A robot's thigh is driven at the hip from its outer side. This part supports it on the inner side, on a free-running bearing. Datum: the hip axis, with y rearward, z up the thigh, and x outward from the robot's middle.
- Bearing 6805 (25 x 37 x 7) on the hip axis, between x = 18.5 and 25.5. Its inner ring sits on a fixed cap of 58 mm diameter, whose face is at x = 26.
- The knee drive's rear face is at x = 39.5, with M3 threads 9.5 deep at (y, z) = (±27.7, -55) and (0, -39).
- The thigh's cover leaves room from x = 17 outward.
- Hip drive and bearing must line up although the parts between them vary by a few tenths.
- Load: 640 N on the bearing, along the thigh.
- 3,000 a year; dust, no water.

Alignment decides this part. If fixed holes placed it, every tolerance between hip drive and knee drive would load the bearing. So the plate floats: its holes are 3.8 mm for M3 screws. The bearing centres it on the hip, and only then are the screws tightened. Three M3 screws at about 2 kN each, with a friction of 0.15, hold 900 N against the 640 N.

I mill it from 6061 and anodise it. The plate is 7.9 mm thick, from x = 17.6 to 25.5, which leaves 0.6 mm to the cover and 0.5 mm to the cap. The bearing is pressed into a seat 7 mm deep against a 0.9 mm lip, with 8.5 mm of metal round it.

Three 9 mm posts, 14 mm long, reach the knee drive. They are in one piece with the plate, so no loose spacers are needed. Counterbores 4 mm deep sink the screw heads below the inner face. Seat and posts are cut from the same side.

The part in build123d (millimetres):

```python
"""Idler plate. Drawn lying flat, with the hip axis along Z: X, Y and Z here are the brief's y (rearward), z (up the thigh) and x (outward)."""

import math
from collections import namedtuple
from functools import cache
from build123d import *

PITCH = {2: 0.4, 2.5: 0.45, 3: 0.5, 4: 0.7, 6.35: 1.27}
CLEAR = {2: 2.4, 2.5: 2.9, 3: 3.4, 4: 4.5}
SUNK_HEAD = 2.24  # ISO 10642, in diameters
LEAD_IN = 0.4
BEARING_FIT = 0.005
SLIDE = 0.02  # play of a bearing ring or gear that goes in by hand
Motor = namedtuple("Motor", "name stator_d rotor_d stack")
MOTORS = SMALL_MOTOR, MEDIUM_MOTOR, LARGE_MOTOR = Motor("Small", 46, 32, 8), Motor("Medium", 46, 32, 18), Motor("Large", 58, 40, 16)
Output = namedtuple("Output", "name bore outside width head pcd dowel_l screw_l")  # a crossed roller bearing, and the flange in it
OUTPUTS = LIGHT, WIDE, HEAVY = Output("30", 30, 41, 5, 2.5, 23, 10, 12), Output("40", 40, 51, 5, 2.5, 32, 10, 12), Output("30x55", 30, 55, 10, 4, 23, 16, 20)
Module = namedtuple("Module", "name motor out od nose nose_l tail gear_d gear_l ratio sun_d screw mount_pcd rear_holes rod_l")  # tail: diameter and length of a stepped rear end; sun_d: over the teeth
LARGE = Module("Large", LARGE_MOTOR, WIDE, 70, 57, 11, None, 53, 16, 35, 8, 3, 64, (300, 0, 60), 44)
END_TURN = 2
SHIELD_T = 2
BEARINGS = {"688": (8, 16, 5, 10.6), "6805": (25, 37, 7, 28.8), "6901": (12, 24, 6, 15.8), "6902": (15, 28, 7, 19.2)}  # bore, outside, width, over the inner ring
STACK_Z = SHIELD_T + 0.5 + END_TURN


def seat_d(size, tight=True):
    return BEARINGS[size][1] + (-BEARING_FIT if tight else SLIDE)


def flange_l(out):
    return out.head + out.width


def gear_end(m):
    return flange_l(m.out) + m.gear_l


def motor_l(motor):
    """From the housing's rear face to the reducer."""
    return STACK_Z + motor.stack + END_TURN + 0.5


def rear(m):
    """From the output face to the housing's rear face."""
    return gear_end(m) + motor_l(m.motor)


IDLER_BEARING = "6805"
IDLER_X = (17.6, 25.5)
KNEE_MODULE_Z = -71
KNEE_GAP = (86, 102)


def polar(r, angle, centre=(0, 0)):
    return centre[0] + r * math.cos(math.radians(angle)), centre[1] + r * math.sin(math.radians(angle))


def circle_of(pcd, angles=range(0, 360, 60), centre=(0, 0), turn=0):
    return [polar(pcd / 2, a + turn, centre) for a in angles]


def belt(*wheels):
    """The face inside a belt laid anticlockwise round wheels (x, y, r); it passes outside a wheel of negative radius."""
    spans = []
    for (x0, y0, r0), (x1, y1, r1) in zip(wheels, wheels[1:] + wheels[:1]):
        out = math.degrees(math.atan2(y1 - y0, x1 - x0) - math.acos((r0 - r1) / math.hypot(x1 - x0, y1 - y0)))
        spans.append((polar(r0, out, (x0, y0)), polar(r1, out, (x1, y1)), out))
    edges = []
    for (x, y, r), (_, arrive, a), (leave, on, b) in zip(wheels, spans[-1:] + spans, spans):
        sweep = (b - a) % 360 if r > 0 else -((a - b) % 360)
        if r and 1e-4 < abs(sweep) < 359:
            edges.append(Edge.make_three_point_arc(arrive, polar(r, a + sweep / 2, (x, y)), leave))
        edges.append(Edge.make_line(leave, on))
    return Face(Wire(edges))


def disc(r, centre=(0, 0)):
    return Face(Wire([Edge.make_circle(r, Plane((*centre, 0)))]))


def polygon(*points):
    return Face(Wire.make_polygon(points))


def slab(face, z0, z1, plane=Plane.XY, mode=Mode.ADD):
    """Extrudes a sketch from z0 to z1 above the plane."""
    extrude(plane.offset(z0) * face, z1 - z0, dir=plane.z_dir, mode=mode)


def pocket(face, z0, z1, plane=Plane.XY):
    slab(face, z0, z1, plane, Mode.SUBTRACT)


def chamfered(points):
    """A lathe profile of (r, z); a third number chamfers that corner."""
    out = []
    for before, (r, z, *c), after in zip(points[-1:] + points, points, points[1:] + points[:1]):
        toward = lambda p: tuple(u + (v - u) * c[0] / math.dist((r, z), p[:2]) for u, v in zip((r, z), p))
        out += [toward(before), toward(after)] if c else [(r, z)]
    return out


def section(points):
    return Plane.XZ * polygon(*chamfered(points))


Bore = namedtuple("Bore", "kind d at along depth")


def bores(kind, d, spots, z0, z1):
    """Holes along Z from z0 to z1. tap: blind thread; thread: tapped through; clear, sunk: for a screw of d; drill, ream; spot: flat-bottomed; seat: bored, with a lead-in."""
    return [Bore(kind, d, (*spot, z0), (0, 0, math.copysign(1, z1 - z0)), abs(z1 - z0)) for spot in spots]


def tap_drill_depth(hole):
    return hole.depth + 2 * PITCH[hole.d]


def drill(holes):
    def tool(hole):
        r, depth = (CLEAR[hole.d] if hole.kind in ("clear", "sunk") else hole.d) / 2, hole.depth
        mouth = {"sunk": SUNK_HEAD * hole.d / 2, "seat": r + LEAD_IN}.get(hole.kind)
        wall = [(mouth, 0), (r, mouth - r), (r, depth)] if mouth else [(r, 0), (r, depth)]
        if hole.kind == "tap":
            core, depth = r - PITCH[hole.d] / 2, tap_drill_depth(hole)
            wall += [(core, hole.depth), (core, depth)]
        return Plane(hole.at, z_dir=hole.along) * Solid.revolve(section([(0, 0), *wall, (0, depth)]), 360, Axis.Z)

    add([tool(hole) for hole in holes], mode=Mode.SUBTRACT)


KNEE_MODULE = (0, KNEE_MODULE_Z)
IDLER_SCREWS, IDLER_SCREW_X = circle_of(LARGE.mount_pcd, LARGE.rear_holes, KNEE_MODULE, 90), IDLER_X[0] + 4


def idler_plate_holes():
    """The plate floats on its screws, which are tightened once its bearing has centred it on the hip."""
    outside, width = seat_d(IDLER_BEARING), BEARINGS[IDLER_BEARING][2]
    return [*bores("spot", 6.5, IDLER_SCREWS, IDLER_X[0], IDLER_SCREW_X), *bores("drill", 3.8, IDLER_SCREWS, IDLER_SCREW_X, KNEE_GAP[0] - rear(LARGE)), *bores("seat", outside, [(0, 0)], IDLER_X[1], IDLER_X[1] - width)]


@cache
def make_idler_plate():
    x, y = IDLER_SCREWS[0]
    with BuildPart() as plate:
        slab(belt((0, 0, 27), (-x, y, 4.5), (x, y, 4.5)), *IDLER_X)
        for spot in IDLER_SCREWS:
            slab(disc(4.5, spot), IDLER_X[1], KNEE_GAP[0] - rear(LARGE))
        pocket(disc(BEARINGS[IDLER_BEARING][1] / 2 - 2), *IDLER_X)
        drill(idler_plate_holes())
    return plate.part


result = make_idler_plate()
```
